- Front cross member of a farm drone's body; it joins two beams, two rotor arms and two legs. 20,000 a year.
- Datum: centre of the face the beams butt on; x forward, y left, z up.
- Beams, 22 x 54 mm: y ±202, M6 at z ±21.
- Arm forks: seats centred at (34, ±222, 0), facing outward, 7° down and 0.7° back. On each, from its centre, with the pattern's upright leaning 17° back: M6 at (±21, ±19), 8 mm dowels at (-3, ±22), a 44 x 26 mm cable way at x 6.
- Leg brackets: outward faces through (47.6, ±179, -55.5), tilted 7° up; two M6 20 mm apart, in a row rising 22° forward.
- Circuit module: M3 at y ±36 and ±112, z ±23, seated at x 7.
- Covers: M4 above and below, x 30 and 60, y ±132.
- Load cell on top: M3 at x 8, y 32 and 44; its lead enters through an 11 mm grommet hole in the top at x 34, y 88.
- Cable clamps inside: M4 screws through the top at x 22, y ±201, and through the floor at x 48, y ±152.
- Loads: 430 N lift 725 mm from each fork seat; 743 N up each leg.
- Rain and fertiliser.

Everything bolts on from different sides, so one rigid piece must hold all the seats. At 20,000 a year that is a die casting in A380, drilled, reamed and tapped in a jig.

The shape is a trough, 72 mm deep and open forward. It draws in one direction, except for the cable ways in its ends, which need slides. The circuit module slips in from the open side. The web is 3.5 mm and the walls 3 mm, with 1° of draft.

Metal goes where the load enters:

- The ends behind the forks are 8 mm thick. The arm's 430 N x 725 mm = 312 N m, over screw rows 38 mm apart with two screws each, pulls about 4.1 kN a screw. An M6 stainless screw bears about 9 kN.
- The legs bolt to 8 mm fins. The floor above them is 5 mm thick, outboard of the cover ribs.
- Pads make the web 7 mm thick under the beam screws.

Long ribs at y ±132 give the cover screws their thread. Rounded openings let cables pass into the hollow beams.

CAD program (CadQuery, mm):

```python
"""Front frame."""

import math
import cadquery as cq

PX = (1, 0, 0)
NX = (-1, 0, 0)
PZ = (0, 0, 1)
BOTH = (1, -1)
DRAFT = 1
LEAN = math.tan(math.radians(DRAFT))
CLEAR = {3: 3.4, 4: 4.5, 5: 5.5, 6: 6.6, 8: 8.4}
FRAME_CENTRE, FRAME_SLOPE = (8, 0, 551), 10
BEAM_LENGTH = 482
BEAM_Y = 202
BEAM_PORT_Z = 21
CROSS_DEPTH, CROSS_HALF_HEIGHT, PAD_X, PAD_Y = 72, 36, 34, 222
CROSS_WEB, CROSS_WALL, CROSS_END, BEAM_PAD = 3.5, 3, 8, 7
CROSS_RIB_Y, COVER_SCREW_X = 132, (30, 60)
BOARD_POSTS, BOARD_X = [(y, z) for y in (-112, -36, 36, 112) for z in (-23, 23)], 11
POT_UNDER = 4
POST_X = BOARD_X - POT_UNDER
CABLE_WINDOW_X = 6
CABLE_WINDOW = (44, 26)
CLAMP_SPOTS = {"beam": (22, 201, 1), "front": (48, 152, -1)}  # loom clamps: x, y, ceiling or floor
FIN_DROP, FIN_THICK = 30, 8
FIN_FLOOR = 5  # a cross frame's floor outside the cover ribs, where the legs' fins stand on it
PAD_LEAN, PAD_DRAFT = 7, 0.7
HINGE_RAKE = -17
FORK_SCREWS = [(x, z) for x in (-21, 21) for z in (-19, 19)]
DOWEL_D = 8
FORK_DOWELS = [(-3, 22), (-3, -22)]
SKID_D = 28
SKID_Y = 232
SKID_LEAN = 7
LEG_KNEE, LEG_TOP = (347, 132), (288, 410)
TANG_HOLES = [(-10, 26), (10, 26)]
CELL_X, CELL_SCREWS = 8, (32, 44)
FRONT_LEAD = (34, 88)
GROMMET_D = 11


def cone(at, along, d, length, draft):
    """A round post, d across at its foot; it narrows by the draft angle."""
    end_radius = d / 2 - length * math.tan(math.radians(draft))
    return cq.Workplane(obj=cq.Solid.makeCone(d / 2, end_radius, length, cq.Vector(at), cq.Vector(along)))


def faceted(facets, radius=0.0):
    """The convex body behind these facets, with rounded edges."""
    body = cq.Workplane("XY").box(1000, 1000, 1000)
    for p, n in facets:
        n = cq.Vector(n).normalized()
        body = body.cut(cq.Workplane(obj=cq.Solid.makeCylinder(1500, 1500, cq.Vector(p) - n * radius, n)))
    body = body.solids()
    if not radius:
        return body
    skin = max(body.shell(radius).val().Shells(), key=lambda shell: shell.Area())
    return cq.Workplane(obj=cq.Solid.makeSolid(skin))


def bored(plane, points, d, depth):
    """What drills, reamers and taps take away below a plane."""
    return cq.Workplane(plane).pushPoints(points).circle(d / 2).extrude(-depth)


def pad(side):
    """A fork's place on its cross frame: z out of the pad, y along the pivot."""
    out = cq.Vector(-math.tan(math.radians(PAD_DRAFT)), side, -math.tan(math.radians(PAD_LEAN))).normalized()
    axis = cq.Vector(math.tan(math.radians(HINGE_RAKE)), 0, 1) * side
    return cq.Plane(cq.Vector(PAD_X, side * PAD_Y, 0), out.cross(axis).normalized(), out)


def socket_on_frame(side):
    """On top of a leg, with the tang outside the front fins: z out of the fin, y up the leg."""
    end = cq.Location(FRAME_CENTRE, (0, FRAME_SLOPE, 0)) * cq.Location((BEAM_LENGTH / 2, 0, 0))
    skid = cq.Location((0, side * SKID_Y, SKID_D / 2), (90 + side * SKID_LEAN, 0, 0))
    top = cq.Vector(*LEG_TOP, 0)
    up = (top - cq.Vector(*LEG_KNEE, 0)).normalized()
    tang = cq.Vector(0, 0, -side)
    return cq.Plane(end.inverse * skid * cq.Location(cq.Plane(top, up.cross(tang), tang)))


def on_frame(x, y, up):
    """A place on a cross frame's drafted top (up = 1) or bottom."""
    return cq.Plane((x, y, up * (CROSS_HALF_HEIGHT + x * LEAN)), (1, 0, up * LEAN), (-LEAN, 0, up))


def cross_frame_form(share, floor=CROSS_WALL):
    """The outside of the trough (share 0) or its inside (1)."""
    facets = [
        ((share * CROSS_WEB, 0, 0), NX),
        ((CROSS_DEPTH + 20 + 9 * share, 0, 0), PX),
        ((0, 0, CROSS_HALF_HEIGHT - share * CROSS_WALL), (-LEAN, 0, 1)),
        ((0, 0, share * floor - CROSS_HALF_HEIGHT), (-LEAN, 0, -1)),
    ]
    for side in BOTH:
        place = pad(side)
        facets.append((place.origin - place.zDir * (share * CROSS_END), place.zDir))
    return faceted(facets, 3 - 1.5 * share)


def cable_window(side, y0, y1, draft):
    """The slot through a fork's pad."""
    place = pad(side)
    length, width = CABLE_WINDOW
    growth = 2 * (y1 - y0) * math.tan(math.radians(draft))
    return (
        cq.Workplane(cq.Plane(place.toWorldCoords((CABLE_WINDOW_X, 0, y0)), place.xDir, place.zDir))
        .slot2D(length, width)
        .workplane(offset=y1 - y0)
        .slot2D(length + growth, width + growth)
        .loft()
    )


def cross_frame_casting():
    frame = cross_frame_form(0)
    for side in BOTH:  # fins for the legs
        socket = socket_on_frame(side)
        at, out = socket.toWorldCoords((0, TANG_HOLES[0][1], 0)), socket.zDir
        frame = frame.union(faceted([
            (at, out),
            (at - out * FIN_THICK, (out.x, -out.y, -out.z)),
            ((at.x - 21, 0, 0), NX),
            ((CROSS_DEPTH + 9, 0, 0), PX),
            ((0, 0, 2 - CROSS_HALF_HEIGHT), PZ),
            ((at.x, 0, -CROSS_HALF_HEIGHT - FIN_DROP), (-LEAN, 0, -1)),
        ]))
    frame = frame.cut(cross_frame_form(1, FIN_FLOOR))
    frame = frame.cut(cross_frame_form(1).intersect(cq.Workplane("XY").box(400, 2 * CROSS_RIB_Y, 400)))

    pad_limit = cross_frame_form(0.5)
    for side in BOTH:  # ribs for the cover screws, pads for the beam screws
        for up in BOTH:
            frame = frame.union(cone((1, side * CROSS_RIB_Y, up * (CROSS_HALF_HEIGHT - 4.2)), (1, 0, up * 1.5 * LEAN), 8, CROSS_DEPTH + 2, 0.6))
            beam_pad = faceted([
                ((BEAM_PAD, 0, 0), PX),
                ((BEAM_PAD, side * (BEAM_Y - 12), 0), (0.05, -side, 0)),
                ((BEAM_PAD, 0, up * (BEAM_PORT_Z - 5.5)), (0.05, 0, -up)),
            ])
            frame = frame.union(beam_pad.intersect(pad_limit))
    for y, z in BOARD_POSTS:
        frame = frame.union(cone((POST_X, y, z), NX, 7, POST_X - 1, -3))
    frame = frame.cut(cq.Workplane("YZ", origin=(CROSS_DEPTH, 0, 0)).rect(1000, 1000).extrude(100))

    cable_way = cq.Sketch().rect(28, 20).vertices().fillet(6)
    for side in BOTH:  # cable ways into the beams
        frame = frame.cut(
            cq.Workplane("ZY", origin=(CROSS_WEB + 2, side * (BEAM_Y - 1), 0))
            .placeSketch(cable_way)
            .extrude(CROSS_WEB + 2, taper=3)
        )
        frame = frame.cut(cable_window(side, -CROSS_END, 1, 9))
    return frame


def cross_frame_holes():
    beam_ports = [(side * BEAM_Y, up * BEAM_PORT_Z) for side in BOTH for up in BOTH]
    holes = [
        cq.Workplane("YZ").pushPoints(beam_ports).circle(CLEAR[6] / 2).extrude(BEAM_PAD),
        cq.Workplane("YZ").pushPoints(BOARD_POSTS).circle(3 / 2).extrude(POST_X),
    ]
    spots = [(x, side * CROSS_RIB_Y, up, 4, 8.5) for up in BOTH for x in COVER_SCREW_X for side in BOTH]
    for side in BOTH:
        holes.append(bored(pad(side), FORK_SCREWS, 6, CROSS_END + 0.5))
        holes.append(bored(pad(side), FORK_DOWELS, DOWEL_D - 0.03, CROSS_END + 0.5))
        for spot, wall in (("beam", CROSS_WALL), ("front", FIN_FLOOR)):
            x, y, up = CLAMP_SPOTS[spot]
            spots.append((x, side * y, up, CLEAR[4], wall))
        holes.append(bored(socket_on_frame(side), TANG_HOLES, 6, FIN_THICK + 1))
    spots += [(CELL_X, y, 1, 3, CROSS_WALL) for y in CELL_SCREWS]
    spots.append((*FRONT_LEAD, 1, GROMMET_D, CROSS_WALL))
    return holes + [bored(on_frame(x, y, up), [(0, 0)], d, depth) for x, y, up, d, depth in spots]


result = cross_frame_casting()
for hole in cross_frame_holes():
    result = result.cut(hole)
```
